- Rear end of a finger's middle link. It turns −45° to 90° between cheeks at y ±9, which are 17 mm high and end in a radius of 8.5 mm about the joint axis.
- Datum: joint axis; x forward, y along the axis, z up.
- Shaft: 5 mm, 4.14 across two flats; its flange stops the hub at y −8.1.
- Fixed bevel wheel: on the −y cheek, bore 8.2, teeth reaching y −5.5.
- Drive cartridge, along x at y −4.2: 8.2 mm cage, flat 3.85 toward +y; 10 mm flange from x 9.7; screw dimple below at x 10.7.
- Second motor: 8 mm can, y 5.1, ending at x 10.3.
- Link body: face x 13.5; tongues at z ±7.3, M1.6 at x 7, y −2, the lower one slotted 4.2 wide; strip at y 8.5, M1.6 at x 11.5, z ±6.4; wall at y −11.
- Thirteen leads: 1.8 mm bundle, 34 long, one loose turn round the hub under a fixed lid at y 6.2, then forward.
- Joint torque: 1 N m. Fifteen a year.

Two drives, a shaft and a wire chamber meet here, so I mill the root as a separate piece that slides into the link body. 7075 suits its thin walls.

The drum is 16.6 mm across. A 6.6 mm hub reaches through the fixed wheel to the shaft's flange. On the other side the chamber has a radius of 7.5 mm and is 3.8 mm deep under the lid. The 34 mm turn runs at a radius of 6.3 mm with the joint open and 4.4 mm with it bent, so the bundle clears both wall and hub. A 2.6 mm way takes the leads forward.

The cartridge sits in reamed bores of 8.2 and 10 mm. A flat floor meets the cage's flat and takes its torque, and a cone-point screw holds it.

The beds leave 0.06 mm between the tongues, and chamfers lead them in. The shaft's bore is broached with two flats, backed by a set screw. A groove continues the lower tongue's slot.

The model, in OpenSCAD:

```openscad
// Link root.

$fn = 96;
EPS = 0.01;

PITCH = 0.35;  // M1.6
LEAD_IN = 0.3;
HALF_W = 12.5;  // knuckle and link
HALF_H = 8.5;
// a cheek's inner face, and the hub that turns between two cheeks
FORK_Y = 9;
HUB_Y = 8.5;
DRUM_R = 8.3;
HUB_R = 3.3;
SHAFT_D = 5;
SHAFT_FLAT = 2.1;
FLANGE_Y = 8.1;
SET_ANGLE = 135;  // where the set screw of a drum stands, from forward over the back
CHAMBER_R = 7.5;
RIM_Y = 5.9;
GUIDE_ROOM = 8.8;
CHAMBER_FLOOR = 2.4;
LOOM_WAY_D = 2.6;
MOTOR_D = 10;
CAN_ROOM = 9;
WHEEL_TEETH = 36;
FIXED_WHEEL_TEETH = 40;
MODULE = 0.4;
J2_SETBACK = MODULE * (FIXED_WHEEL_TEETH - WHEEL_TEETH) / 2;  // the J2 drive stands further out, as its wheel is larger
WHEEL_BACK = 4.8;
PINION_SHOULDER = 7.5;
CAGE_NOSE = 3.5;
CAGE_FLANGE = 8.9;
CAGE_D = 8.2;
CAGE_FLAT = 3.85;
CAGE_LAND = CAGE_FLAT + 0.05;
DIMPLE = 9.9;
J2_LANE = WHEEL_BACK - FORK_Y;
J3_LANE = FORK_Y - CAGE_LAND;
ROOT_END = 13.5;
ROOT_Y = -11;
ROOT_FACE = -5.3;
ROOT_SHOULDER = 8.9;
ROOT_CHAMFER = 1.8;
RAIL_Y = 4.6;
BED_Y = 1.9;
BED_PLAY = 0.06;
SIDE_PLAY = 0.2;
ROOT_LEAD = 0.8;
RIM_FILLET = 3.1;
TONGUE_Z = 7.3;
TONGUE_MIDDLE = (ROOT_FACE + 1.2) / 2;
TONGUE_SCREW = [7, -2];
// on the palm's side the tongue forks, and two ribs run on round the drum
FORK_END = 2.5;
FORK_W = 4.2;
FORK_Z = -4.5;
STRIP_SCREW = [11.5, 6.4];
ROOT_WAY = [-1.5, 1.6, 5.2];
TAIL_FLOOR = 9.6;

// from x, to x, half height, corner radius
CAGE_POCKET = [CAGE_NOSE + J2_SETBACK - 0.2, PINION_SHOULDER + J2_SETBACK, CAGE_D / 2 + 0.2, 1.6];
BED_Z = TONGUE_Z - BED_PLAY / 2;
ROOT_SIDE = ROOT_Y + SIDE_PLAY;

// Rotations that turn +z into the way of a hole
UP = [0, 0, 0];
DOWN = [180, 0, 0];
BACKWARD = [0, -90, 0];
DRIVE = [90, 0, 0];


// A hole along +z from the face at z = 0.
module bore(d, depth) {
    translate([0, 0, -EPS])
        cylinder(d = d, h = depth + EPS);
}

// A blind thread of that length, drilled two pitches deeper.
module tapped(d, length) {
    bore(d, length);
    bore(d - PITCH, length + 2 * PITCH);
}

// An H7 bore with its lead-in.
module seat(d, depth) {
    bore(d, depth);
    translate([0, 0, -EPS])
        cylinder(r1 = d / 2 + LEAD_IN + EPS, r2 = d / 2 - 0.1, h = LEAD_IN + 0.1 + EPS);
}

module place(at, way) {
    translate(at) rotate(way) children();
}

// Extrudes an (x, z) profile from y0 down to y1.
module side(y0, y1) {
    translate([0, y0, 0])
        rotate([90, 0, 0])
            linear_extrude(y0 - y1)
                children();
}

// A rectangle between four edges.
module span(u0, u1, v0, v1) {
    translate([u0, v0]) square([u1 - u0, v1 - v0]);
}

module drum_and_tail(half_height) {
    circle(DRUM_R);
    span(0, ROOT_END, -half_height, half_height);
}

// The section of a shaft with two flats, of which the first faces that angle.
module d_shape(d, flat, angle) {
    intersection() {
        circle(d = d);
        rotate(angle) square([2 * flat, 2 * d], center = true);
    }
}

module body() {
    // the rails beside the tongues
    side(HUB_Y, RAIL_Y) drum_and_tail(DRUM_R);

    difference() {
        union() {
            // the chamber's rim stays round
            side(RAIL_Y + EPS, BED_Y)
                offset(r = -RIM_FILLET) offset(delta = RIM_FILLET)
                    drum_and_tail(BED_Z);

            // the beds for the link's tongues
            side(BED_Y + EPS, ROOT_FACE)
                intersection() {
                    drum_and_tail(DRUM_R);
                    span(-DRUM_R - 1, ROOT_END, -BED_Z, BED_Z);
                }

            // the hub reaches through the fixed wheel to the shaft's flange
            side(ROOT_FACE + EPS, -FLANGE_Y) circle(HUB_R);

            // it widens round the J2 cartridge
            translate([ROOT_SHOULDER, 0, 0])
                rotate([90, 0, 90])
                    linear_extrude(ROOT_END - ROOT_SHOULDER)
                        polygon([
                            [ROOT_SIDE, -BED_Z + ROOT_CHAMFER],
                            [ROOT_SIDE + ROOT_CHAMFER, -BED_Z],
                            [ROOT_FACE + EPS, -BED_Z],
                            [ROOT_FACE + EPS, BED_Z],
                            [ROOT_SIDE + ROOT_CHAMFER, BED_Z],
                            [ROOT_SIDE, BED_Z - ROOT_CHAMFER]
                        ]);
        }

        // lead-ins for the tongues
        side(RAIL_Y + 2 * EPS, ROOT_SIDE - EPS)
            for (s = [0, 1])
                mirror([0, s])
                    polygon([
                        [ROOT_END - ROOT_LEAD, BED_Z],
                        [ROOT_END + EPS, BED_Z - LEAD_IN * (ROOT_LEAD + EPS) / ROOT_LEAD],
                        [ROOT_END + EPS, BED_Z + 1],
                        [ROOT_END - ROOT_LEAD, BED_Z + 1]
                    ]);
    }
}

// Cuts a drum back to its hub where the guide lies, and sinks the chamber for the turn of leads.
module lead_chamber() {
    side(RIM_Y + HALF_W, RIM_Y)
        difference() {
            span(-HALF_W, GUIDE_ROOM, -HALF_W, HALF_W);
            circle(HUB_R);
        }
    side(CHAMBER_FLOOR + HALF_W, CHAMBER_FLOOR)
        difference() {
            circle(CHAMBER_R);
            circle(HUB_R);
        }
}

module root_holes() {
    place([ROOT_END, J2_LANE, 0], BACKWARD) {
        seat(MOTOR_D, ROOT_END - CAGE_FLANGE - J2_SETBACK);
        bore(CAGE_D, ROOT_END - CAGE_POCKET[1] + CAGE_POCKET[3]);
    }
    place([ROOT_END, J3_LANE, 0], BACKWARD)
        bore(CAN_ROOM, ROOT_END - TAIL_FLOOR);
    place([ROOT_END, ROOT_WAY[1], ROOT_WAY[2]], BACKWARD)
        bore(LOOM_WAY_D, ROOT_END - ROOT_WAY[0]);

    for (s = [1, -1]) {
        place([TONGUE_SCREW[0], TONGUE_SCREW[1], s * BED_Z], s > 0 ? DOWN : UP)
            bore(1.6, 3.8);
        place([STRIP_SCREW[0], HUB_Y, s * STRIP_SCREW[1]], DRIVE)
            tapped(1.6, 2.6);
    }

    // cage screw
    place([DIMPLE + J2_SETBACK, J2_LANE, -BED_Z], UP)
        bore(2, BED_Z - MOTOR_D / 2 + 0.2);

    // drum set screw
    place([DRUM_R * cos(SET_ANGLE), TONGUE_MIDDLE, DRUM_R * sin(SET_ANGLE)], [0, -90 - SET_ANGLE, 0])
        bore(2, DRUM_R - SHAFT_FLAT + EPS);
}

difference() {
    body();

    // and for the sensor strip
    translate([0, 0, -DRUM_R - 1])
        linear_extrude(2 * DRUM_R + 2)
            polygon([
                [ROOT_END - LEAD_IN - EPS, HUB_Y + EPS],
                [ROOT_END + EPS, HUB_Y - LEAD_IN - EPS],
                [ROOT_END + EPS, HUB_Y + EPS]
            ]);

    lead_chamber();

    // the groove between the two ribs
    translate([0, TONGUE_MIDDLE, FORK_Z - HALF_H])
        linear_extrude(HALF_H)
            hull()
                for (x = [-2 * DRUM_R + FORK_W / 2, FORK_END - FORK_W / 2])
                    translate([x, 0]) circle(d = FORK_W);

    // the floor of this pocket clocks the pinion's cage
    side(J2_LANE + CAGE_LAND, J2_LANE + CAGE_LAND - HALF_W)
        offset(r = CAGE_POCKET[3]) offset(delta = -CAGE_POCKET[3])
            span(CAGE_POCKET[0], CAGE_POCKET[1], -CAGE_POCKET[2], CAGE_POCKET[2]);

    side(HALF_W, -HALF_W) d_shape(SHAFT_D, SHAFT_FLAT, SET_ANGLE);

    root_holes();
}
```
